This part is the upper half of a telescoping guide inside the return spring of a prosthetic knee. Datum: the flat underside of the pivoting head that holds it; depths count down.

- **Head:** an M6 through-hole, 6 mm long.
- **Adjusting knob:** M8 × 1.25 thread, 9 mm long, starting against the head. It must screw down 5 mm and then stop.
- **Spring:** 11 mm inside, pushing the knob up with at most 172 N.
- **Rod:** 4 mm steel. Its tip is 24 mm deep with the knee straight and rises 13.5 mm.
- **Lower spring seat:** its top is 58.5 mm deep and rises by the same 13.5 mm.
- The guide slides at every step, with little grease.
- 1,500 a year.

The lower seat rises to 45 mm depth, so the tube ends at 42.5 mm and keeps 2.5 mm clear. The rod's tip rises to 10.5 mm. A 4.1 mm bore that runs up to 6.5 mm leaves it 4 mm, and a 2 mm vent through the top lets the air out.

Brass slides well on a steel rod and cuts cleanly, so one piece of drawn rod gives bore and threads on a lathe.

An M6 stud screws into the head until the shoulder seats on its flat. It goes in with thread locker, since a knob screwed down hard on its stop turns the stud the way that loosens it. Below this come 12 mm of M8 thread and a 2 mm relief, then the full 10.5 mm diameter. A 9 mm knob thus meets the shoulder after exactly 5 mm. The full diameter also keeps the spring straight, with 0.25 mm of room all round.

The model, in FreeCAD:

```python
"""Guide tube. Its shoulder lies on z = 0, its stud points up."""

import FreeCAD as App
import Part
from FreeCAD import Vector

LEAD_IN = 0.4
TRUNNION_FLAT = 5.5
DIP_FLOOR = 0.5
TUBE_D, TUBE_BORE, TUBE_END, TUBE_BORE_DEPTH = 10.5, 4.1, 48, 36
KNOB_THREAD = 8
TUBE_THREAD = 12
STUD_D, STUD_RELIEF, VENT_D = 6, 1.5, 2
THREAD_LEAD, RELIEF_WIDTH, STUD_RELIEF_D, TUBE_RELIEF_D = 0.7, 2, 4.6, 6.3  # ends of the threads
STUD_LENGTH = TRUNNION_FLAT + DIP_FLOOR


def half_section(*corners):
    """The half section of a round piece, from its (radius, z) corners."""
    points = [Vector(radius, 0, z) for radius, z in corners]
    return Part.Face(Part.makePolygon(points + points[:1]))


r, crest, end = TUBE_D / 2, KNOB_THREAD / 2, TRUNNION_FLAT - TUBE_END
roof = end + TUBE_BORE_DEPTH
result = half_section(
    (VENT_D / 2, STUD_LENGTH), (STUD_D / 2 - THREAD_LEAD, STUD_LENGTH), (STUD_D / 2, STUD_LENGTH - THREAD_LEAD), (STUD_D / 2, STUD_RELIEF),
    (STUD_RELIEF_D / 2, STUD_RELIEF), (STUD_RELIEF_D / 2, 0), (crest - THREAD_LEAD, 0), (crest, -THREAD_LEAD), (crest, -TUBE_THREAD),
    (TUBE_RELIEF_D / 2, -TUBE_THREAD), (TUBE_RELIEF_D / 2, -TUBE_THREAD - RELIEF_WIDTH), (r, -TUBE_THREAD - RELIEF_WIDTH),
    (r, end + LEAD_IN), (r - LEAD_IN, end), (TUBE_BORE / 2 + LEAD_IN, end), (TUBE_BORE / 2, end + LEAD_IN),
    (TUBE_BORE / 2, roof), (VENT_D / 2, roof + 0.4)).revolve(Vector(0, 0, 0), Vector(0, 0, 1), 360)

Part.show(result)
```
